- Carries and drives the chin of a talking head, through 15°.
- Datum: the head's middle plane x = 0; y to the rear, z up. Positions are (y, z), mouth shut.
- Turns on a 3 mm steel pin at (-10, 35), between frame plates at x = ±7.
- A link, 3 thick with a 4.8 bore, pulls at (12, 35). It lies from x = -1.4 to 1.6 and is kept on by a 2.2 mm screw with a 7 mm head. Force: 8 N at most.
- The chin's two seats face up at z = -35, at y = -66 and -73, x = 0. A 2.2 mm screw comes up through each and reaches 6 mm in.
- At full opening it meets a 4.4 mm peg at (2.1, 45.5), which reaches from x = 7 to 4.
- The palate's rear edge, at y = -55 and z = 5.5 to 7.5, is in front of it.
- Worst load: 30 N down on the chin at (-86, -40), fully open, with the head leaning back 15°.
- 40,000 a year.

The chin pull governs. Fully open, with the head back, it acts 76 mm from the pin: 30 × 0.076 = 2.3 N m, against 0.18 N m from the link.

The main blade is 3 mm thick and lies against the left plate, where the stop peg is. It runs from the link over the pin, down behind the palate and forward to the chin. Beside the pin it is about 11 mm deep: 2280 / (3 × 11² / 6) = 38 MPa. Glass-filled nylon carries that with room for knocks and stays stiff enough to keep the mouth in time.

A flat blade would twist when the chin is pushed sideways. A 2.2 mm rib therefore stands on it from the pin to the chin, almost to the other plate, and the boss on the pin is 13.6 mm long, the full width less play.

A stepped pin, 4.6 across, brings the link to its place and takes its screw. Two blocks at the chin have holes 7 mm deep for the screws from below.

The part in FreeCAD (millimetres):

```python
"""Jaw lever."""

import math

import FreeCAD as App
import Part
from FreeCAD import Vector

FINE_DRAFT = 0.6
PLAY = 0.2
END_PLAY = 0.2
JAW_AXIS = (-10, 35)  # y, z
SMALL = 2.2
PILOT = {SMALL: 1.75}
CLUTCH_DISC = 2
LEVER_THICK = 3
SPINE = 7  # half of its inside width
LEVER_X = SPINE - END_PLAY
JAW_TAIL = 22
JAW_PIN = 3
LINK_PIN = 4.6
LINK_THICK = 3
JAW_SCREW_Y = (-66, -73)
JAW_SEAT = -35
JAW_TAIL_AT = (JAW_AXIS[0] + JAW_TAIL, JAW_AXIS[1])
JAW_LEVER = ((*JAW_TAIL_AT, 4), (*JAW_AXIS, 6), (-37, 6, 5), (-52, JAW_SEAT + 6, 4.5), (JAW_SCREW_Y[1], JAW_SEAT + 5, 3.5))
JAW_RIB = 2.2
LINK_X = LEVER_X - CLUTCH_DISC - LEVER_THICK


def stride(centre, radius, angle):
    """The point at this distance and angle from the centre."""
    return centre[0] + radius * math.cos(math.radians(angle)), centre[1] + radius * math.sin(math.radians(angle))


def heading(start, end):
    return math.degrees(math.atan2(end[1] - start[1], end[0] - start[0]))


def narrowing(length):
    return length * math.tan(math.radians(FINE_DRAFT))


def oblong(u0, u1, v0, v1, x):
    return Part.makePolygon([Vector(x, u0, v0), Vector(x, u1, v0), Vector(x, u1, v1), Vector(x, u0, v1), Vector(x, u0, v0)])


def arm(eyes, x):
    """A lever's outline: circles (u, v, radius) joined in turn by their tangents."""
    # once around: out along one side, back along the other
    tour = [*eyes, *eyes[-2:0:-1]]
    sides = [heading(a, b) - math.degrees(math.acos((a[2] - b[2]) / math.dist(a[:2], b[:2])))
             for a, b in zip(tour, tour[1:] + tour[:1])]
    corners = []
    for (u, v, radius), arrive, leave in zip(tour, sides[-1:] + sides[:-1], sides):
        turn = (leave - arrive) % 360
        if turn < 270:
            points = [stride((u, v), radius, arrive + turn * part) for part in (0, 0.5, 1)]
        else:  # an inside corner, where the two tangents meet
            half = (turn - 360) / 2
            points = [stride((u, v), radius / math.cos(math.radians(half)), arrive + half)]
        corners.append([Vector(x, *p) for p in points])
    edges = []
    for before, corner in zip(corners[-1:] + corners[:-1], corners):
        edges.append(Part.LineSegment(before[-1], corner[0]).toShape())
        if len(corner) == 3:
            edges.append(Part.Arc(*corner).toShape())
    return Part.Wire(edges)


def peg(spot, diameter, start, end, taper=0):
    """A round pin along x from start to end; a negative taper widens it."""
    length = abs(end - start)
    base, way = Vector(start, *spot), Vector(end - start, 0, 0)
    if not taper:
        return Part.makeCylinder(diameter / 2, length, base, way)
    tip = diameter / 2 - length * math.tan(math.radians(taper))
    return Part.makeCone(diameter / 2, tip, length, base, way)


face = LEVER_X - LEVER_THICK
plate = Part.Face(arm(JAW_LEVER, face)).extrude(Vector(LEVER_THICK, 0, 0))

# against side loads
rib_end = 1 - LEVER_X
rib_tip = JAW_RIB / 2 - narrowing(face - rib_end)
rib = Part.makeLoft([
    arm([(y, z, JAW_RIB / 2) for y, z, _ in JAW_LEVER[1:]], face),
    arm([(y, z, rib_tip) for y, z, _ in JAW_LEVER[1:]], rib_end),
], True, True)

# a boss that the jaw link turns on, under a washer-head screw
link_tip = LINK_X - (LINK_THICK + 2 * END_PLAY)
bosses = [
    peg(JAW_AXIS, JAW_PIN + 4.6, face, -LEVER_X, FINE_DRAFT),
    peg(JAW_TAIL_AT, LINK_PIN + 2.4, face, LINK_X),
    peg(JAW_TAIL_AT, LINK_PIN, LINK_X, link_tip),
]
holes = [peg(JAW_TAIL_AT, PILOT[SMALL], link_tip, LINK_X + LEVER_THICK, FINE_DRAFT)]

pads = []
pad_end = -SMALL - 0.2
inset = narrowing(LEVER_X - pad_end)
for y in JAW_SCREW_Y:
    pads.append(Part.makeLoft([
        oblong(y - SMALL, y + SMALL, JAW_SEAT, JAW_SEAT + 8, LEVER_X),
        oblong(y - SMALL + inset, y + SMALL - inset, JAW_SEAT + inset, JAW_SEAT + 8 - inset, pad_end),
    ], True, True))
    holes.append(Part.makeCylinder(PILOT[SMALL] / 2, 7, Vector(0, y, JAW_SEAT)))
holes.append(peg(JAW_AXIS, JAW_PIN + PLAY, LEVER_X, -LEVER_X, -FINE_DRAFT))

lever = plate.multiFuse([rib, *bosses, *pads]).removeSplitter()
for hole in holes:
    lever = lever.cut(hole)

result = lever.removeSplitter()
Part.show(result)
```
